Over the drop hole of a ball feeder, only the ball in the rotor's pocket may fall. We need a bridge that keeps the heap above it from following.

Datum: the feed axis at the tray's underside; x right, y back, z up. The drop hole lies at (0, 79). Balls of up to 68.6 mm ride under the bridge on a floor at z = 2.5. The bridge rests on two flats in the tray's rim at z = 73, whose middle lines point 31° and 149° from x. Each flat is 24 mm wide, with two pilot holes for 2.9 mm screws at a radius of 135 mm, 6 mm to either side.

The heap presses on it with about 20 N, spread over its length. Balls must roll off and never catch or scuff. Dry, with felt dust. One in each machine, 3,000 a year.

The largest ball's top passes at 2.5 + 68.6 = 71.1 mm, so the bridge may sag by less than 1.9 mm, and all its depth has to lie above z = 73. That makes stiffness the main need, and glass-filled nylon the material; the bent outline and rib come straight from the mould.

The strip is 22 mm wide and 2.5 mm thick, and crosses at y = 71. Its ends turn by 31° onto the flats, with two 3.2 mm holes each. A rib 7.3 mm high stands along its top.

Together they have a second moment of about 350 mm⁴. Over 231 mm between the screws, 20 N bends it by 5 × 20 × 231³ / (384 × 6,000 × 350) = 1.5 mm, and stresses it to about 12 MPa. The rib is only 204 mm long at its foot and 146 mm at its top, and the weaker ends add about 0.3 mm. That makes 1.8 mm, just under the 1.9 mm allowed; the sum lets the ends tilt freely, and the screws that hold them down lessen it.

The strip's edges are rounded to 1.1 mm and the rib's top to 0.8 mm, and the rib slopes down at its ends, so balls roll off without scuffing.

The model, in CadQuery:

```python
"""Separator. A bridge with round edges from rim to rim, which keeps the heap off the pocket over the drop hole.
The origin lies on the feed axis, level with the bridge's underside: z = 0 here is z = 73 over the tray's underside."""

import math
import cadquery as cq

SEPARATOR_T = 2.5
SEPARATOR_ANGLE = 31
SEPARATOR_SCREWS = [(135, -6), (135, 6)]
SEPARATOR_Y, SEPARATOR_W, SEPARATOR_RIB = 71, 22, (204, 2.2, 7.3)


def both_sides(half):
    """A closed outline from its right half."""
    return [*half, *[(-x, y) for x, y in reversed(half)]]


def on_seat(out, beside):
    """The point (out, beside) turned onto the right-hand seat."""
    a = math.radians(SEPARATOR_ANGLE)
    return (out * math.cos(a) - beside * math.sin(a), out * math.sin(a) + beside * math.cos(a))


half, (length, thick, high) = SEPARATOR_W / 2, SEPARATOR_RIB
right = [
    (60, SEPARATOR_Y - half),
    on_seat(122, -half),
    on_seat(139, -half),
    on_seat(139, half),
    on_seat(126, half),
    (60, SEPARATOR_Y + half),
]

# The corners are rounded from the tips inwards, then the rims above and below
bridge = (
    cq.Workplane("XY")
    .polyline(both_sides(right))
    .close()
    .extrude(SEPARATOR_T)
    .edges("|Z")
    .filter(lambda e: abs(e.Center().x) > 111)
    .fillet(2)
    .edges("|Z")
    .filter(lambda e: 100 < abs(e.Center().x) < 111)
    .fillet(6)
    .edges("|Z")
    .filter(lambda e: abs(e.Center().x) < 61)
    .fillet(60)
    .faces("|Z")
    .edges()
    .fillet(1.1)
)

rib = (
    cq.Workplane("XY", origin=(0, SEPARATOR_Y, SEPARATOR_T))
    .rect(length, thick)
    .workplane(offset=high)
    .rect(length - 8 * high, thick - 0.04 * high)
    .loft(ruled=True)
    .faces(">Z")
    .edges("|X")
    .fillet(0.8)
)

holes = (
    cq.Workplane("XY")
    .pushPoints(both_sides([on_seat(*spot) for spot in SEPARATOR_SCREWS]))
    .circle(3.2 / 2)
    .extrude(SEPARATOR_T)
)

result = bridge.union(rib).cut(holes)
```
